- Carries drive between two spur gears in the side case of a small crawler, and turns freely on a fixed pin.
- Mates: two gears of module 1.5, 45 teeth, 20 degree pressure angle, one on each side at 67.5 mm centres. All three axes lie in one line. The ratio between the neighbours is 1:1.
- Axial places, from the case floor as 0: the neighbours' teeth run from 0.5 to 9 mm. A 608 bearing (8 × 22 × 7) sits from 2 to 9 mm, its inner ring on a 12 mm boss that rises from the floor. The cover is at 10 mm.
- Radial room: 36 mm from the axis.
- Load: 9 N m peak in either direction, passed from one neighbour to the other; up to 100 rpm.
- Greased, closed case.
- Need: 600 a year.

Equal neighbours at 67.5 mm centres fix this gear at 45 teeth of module 1.5. The tip diameter is 70.5 mm, 0.75 mm clear of the case.

At 9 N m each mesh carries 9/0.03375 = 267 N. Both forces act the same way on the idler, so its bearing takes 534 N. Over the full 8.5 mm face the root stress is about 52 N/mm². That is low, but an idler's teeth bend both ways every turn, and the flanks must last. So the gear is turned and hobbed from 16MnCr5, then case-hardened.

The bearing seat is ground after hardening to 21.99 mm, a light press on the outer ring. A 1.5 mm lip with a 19 mm bore stops the ring at its inner end and clears the 12 mm boss. The other end stays open, with a small lead-in, so the bearing presses in from one side. Teeth are thinned by 0.12 mm for backlash.

CAD program (FreeCAD, mm):

```python
"""Idler gear. z counts from the crawler's middle plane and points to the cover; the case floor lies at z = 47."""

import FreeCAD as App
import Part
from FreeCAD import Vector
from math import acos, cos, degrees, pi, radians, sin, tan

GEAR_M, GEAR_Z, BACKLASH = 1.5, 45, 0.12
GEAR_IN, GEAR_OUT = 47.5, 56  # faces of the gears, 0.5 and 9 from the case floor
IDLER_BEARING = 49
SEAT = 0.01
LEAD_IN = 0.4


def polar(r, angle):
    return Vector(r * cos(radians(angle)), r * sin(radians(angle)), 0)


def turn(profile):
    """Revolves a half section of (radius, station) points."""
    points = [Vector(r, 0, z) for r, z in profile]
    face = Part.Face(Part.makePolygon(points + points[:1]))
    return face.revolve(Vector(0, 0, 0), Vector(0, 0, 1), 360)


def flank_points(module, teeth, backlash):
    """One flank of a 20 degree involute tooth as (radius, half angle), from root to tip."""
    r, involute = module * teeth / 2, lambda a: tan(a) - a
    base, root, tip = r * cos(radians(20)), r - 1.25 * module, r + module
    half = lambda rho: degrees((pi * module / 2 - backlash) / (2 * r) + involute(radians(20)) - involute(acos(base / rho)))
    radii = [root + (tip - root) * k / 4 for k in range(5)]
    return [(rho, half(rho)) for rho in radii]


def spline(points):
    curve = Part.BSplineCurve()
    curve.interpolate(points)
    return curve.toShape()


def gear_outline(module, teeth, backlash):
    """A spur gear's section, with a tooth on +x."""
    points, step = flank_points(module, teeth, backlash), 360 / teeth
    (root, foot), (tip, top) = points[0], points[-1]
    edges = []
    for k in range(teeth):
        edges.append(spline([polar(r, k * step - a) for r, a in points]))
        edges.append(Part.Arc(*[polar(tip, k * step + a) for a in (-top, 0, top)]).toShape())
        edges.append(spline([polar(r, k * step + a) for r, a in reversed(points)]))
        edges.append(Part.Arc(*[polar(root, k * step + a) for a in (foot, step / 2, step - foot)]).toShape())
    return Part.Face(Part.Wire(edges))


section = gear_outline(GEAR_M, GEAR_Z, BACKLASH)
section.translate(Vector(0, 0, GEAR_IN))
gear = section.extrude(Vector(0, 0, GEAR_OUT - GEAR_IN))

seat_r = (22 - SEAT) / 2
bore = turn([
    (0, GEAR_IN),
    (19 / 2, GEAR_IN),
    (19 / 2, IDLER_BEARING),
    (seat_r, IDLER_BEARING),
    (seat_r, GEAR_OUT - LEAD_IN),
    (seat_r + LEAD_IN, GEAR_OUT),
    (0, GEAR_OUT),
])

result = gear.cut(bore)
Part.show(result)
```
